First reduction of an aircraft servo: a quiet internal gear on the end of a steel shaft, driven by a motor pinion. Depths are from the servo's mounting face.

The pinion has 13 teeth, module 0.5, 25°, tips 7.5 mm across. Its axis is 11.4 mm from the shaft's, and it reaches from depth 39.4 rearward. A ratio of about 4.5 is wanted.

The shaft is 3.975 mm in diameter. A 1.5 mm cross pin, 10 mm long, at depth 37.2 passes the torque. A retaining clip sits at depth 41. Bearings end at depth 36; round them a fixed lip with an 18 mm opening ends at 36.8. A fixed plate lies at 43.2. The space is 36 mm across.

Peak tooth load is 28 N, torque 0.41 N·m, speed 375 rpm, up to 70 °C. The gear must run square without a second support. We need 4,000 a year.

Centres of 11.4 mm and 13 pinion teeth lead to 59 teeth: theory gives 11.5 mm, and the missing 0.1 is play that a moulded gear needs. The ratio is 4.54.

Acetal runs quietly on a metal pinion, and moulding forms the internal teeth directly. The gear is a cup: a 1.6 mm web, and a rim 33.5 mm across that tapers 1° for the die. Teeth run from depth 39.0 to 42.6 and clear the fixed plate by 0.6 mm. The pinion engages 3.2 mm of them.

A lug in front, 12.8 mm across, reaches into the 18 mm opening. Its slot takes the cross pin, so the pin carries the torque. A boss behind lengthens the hub to the clip at depth 41. The bore is reamed to 3.955 mm, a 0.02 mm push fit on the shaft that keeps the gear square; a moulded bore alone would not be close enough. The grip fades with heat: from 20 to 70 °C acetal outgrows steel by about 0.0001 per degree, on this bore 3.955 × 50 × 0.0001 = 0.02 mm, which is the whole press. Once the hub has settled, a hot gear can lean by 0.02 mm over its 4.6 mm bore, or 0.07 mm at the rim. The 0.6 mm gaps and the play in the teeth allow that.

CAD program (FreeCAD, mm):

```python
"""Internal gear."""

import math
import FreeCAD as App
import Part
from FreeCAD import Vector


def polar(radius, angle, z=0.0):
    return Vector(radius * math.cos(math.radians(angle)), radius * math.sin(math.radians(angle)), z)


LIGHT_PRESS = 0.01
BOND = 0.025
END_PLAY = 0.1
DRAFT_SHORT = 3.0
MOTOR_ANGLE = -30
MODULE, PRESSURE_ANGLE, BACKLASH = 0.5, 25, 0.03
SUN_TEETH = 12
INTERNAL_TEETH = 59
SUN_PHASE = 180 / SUN_TEETH
SUN_BEARING = (4, 9, 4, 5.6)
SUN_PIN_Z = 37.2
SUN_PIN_D = 1.5
SUN_PIN_L = 10.0
SUN_CLIP_Z = 41.0
GEAR_D, GEAR_Z, GEAR_WEB_Z, GEAR_TEETH_Z, GEAR_END = 33.5, 36.4, 37.4, 39.0, 42.6
GEAR_BORE = SUN_BEARING[0] - BOND - 2 * LIGHT_PRESS  # reamed to a push fit of about 70 N at 20 °C, which keeps the gear square


def slope(depth, draft):
    return depth * math.tan(math.radians(draft))


def circles(shape, radius, z):
    """The circular edges of that radius at the height z."""
    return [e for e in shape.Edges if isinstance(e.Curve, Part.Circle)
            and abs(e.Curve.Radius - radius) < 1e-4 and abs(e.Curve.Center.z - z) < 1e-4]


def flank(teeth, thicker, low, high):
    """(radius, angle from the tooth's middle) up one involute flank."""
    pitch, alpha = MODULE * teeth / 2, math.radians(PRESSURE_ANGLE)
    base, involute = pitch * math.cos(alpha), lambda a: math.tan(a) - a
    half = (math.pi * MODULE / 2 + thicker) / (2 * pitch) + involute(alpha)
    radii = [low + (high - low) * (k / 4) ** 1.5 for k in range(5)]
    return [(r, math.degrees(half - involute(math.acos(base / r)))) for r in radii]


def ring_flank(teeth, backlash):
    """The flank of a tooth gap in an internal gear, with room for what hardening or moulding moves."""
    return flank(teeth, backlash, MODULE * (teeth / 2 - 1), MODULE * (teeth / 2 + 1.2))


def spline(points):
    curve = Part.BSplineCurve()
    curve.interpolate(points)
    return curve.toShape()


def toothed(teeth, side, z):
    """The face inside a toothed outline with that flank, a tooth's middle on the x axis."""
    edges, step = [], 360 / teeth
    (low, low_angle), high = side[0], side[-1][0]
    for middle in (k * step for k in range(teeth)):
        rise, fall = ([polar(r, middle + way * a, z) for r, a in side] for way in (-1, 1))
        edges += [
            spline(rise),
            Part.Arc(rise[-1], polar(high, middle, z), fall[-1]).toShape(),
            spline(fall),
            Part.Arc(fall[0], polar(low, middle + step / 2, z), polar(low, middle + step - low_angle, z)).toShape(),
        ]
    return Part.Face(Part.Wire(edges))


def slot(length, width, z):
    """The face of a slot along x, centred on the z axis."""
    x, r = (length - width) / 2, width / 2
    return Part.Face(Part.Wire([
        Part.LineSegment(Vector(-x, -r, z), Vector(x, -r, z)).toShape(),
        Part.Arc(Vector(x, -r, z), Vector(x + r, 0, z), Vector(x, r, z)).toShape(),
        Part.LineSegment(Vector(x, r, z), Vector(-x, r, z)).toShape(),
        Part.Arc(Vector(-x, r, z), Vector(-x - r, 0, z), Vector(-x, -r, z)).toShape(),
    ]))


rim, lug, hub, bore = GEAR_D / 2, SUN_PIN_L / 2 + 1.4, 3.6, GEAR_BORE / 2

# turned blank
profile = [
    (0, GEAR_Z),
    (lug, GEAR_Z),
    (lug + 0.5, GEAR_WEB_Z),
    (rim, GEAR_WEB_Z),
    (rim - slope(GEAR_END - GEAR_WEB_Z, 1), GEAR_END),
    (0, GEAR_END),
]
half = Part.Face(Part.makePolygon([Vector(x, 0, z) for x, z in profile + profile[:1]]))
gear = half.revolve(Vector(0, 0, 0), Vector(0, 0, 1), 360)
gear = gear.makeFillet(0.5, circles(gear, lug + 0.5, GEAR_WEB_Z))

# internal teeth
teeth = toothed(INTERNAL_TEETH, ring_flank(INTERNAL_TEETH, 3 * BACKLASH), GEAR_TEETH_Z)
gear = gear.cut(teeth.extrude(Vector(0, 0, GEAR_D)))

# drafted round boss with a radius at its root
foot = hub + slope(SUN_CLIP_Z - GEAR_TEETH_Z, DRAFT_SHORT)
boss = Part.makeCone(foot, hub, SUN_CLIP_Z - GEAR_TEETH_Z, Vector(0, 0, GEAR_TEETH_Z))
gear = gear.fuse(boss).removeSplitter()
gear = gear.makeFillet(0.5, circles(gear, foot, GEAR_TEETH_Z))

# bore
gear = gear.cut(Part.makeCylinder(bore, GEAR_END - GEAR_Z, Vector(0, 0, GEAR_Z)))

# slot for the pin
pin_slot = slot(SUN_PIN_L + 1.0, SUN_PIN_D + 0.1, GEAR_Z).extrude(
    Vector(0, 0, SUN_PIN_Z + SUN_PIN_D / 2 + END_PLAY / 2 - GEAR_Z))
pin_slot.rotate(Vector(0, 0, 0), Vector(0, 0, 1), SUN_PHASE - MOTOR_ANGLE)
gear = gear.cut(pin_slot)

result = gear.removeSplitter()
Part.show(result)
```
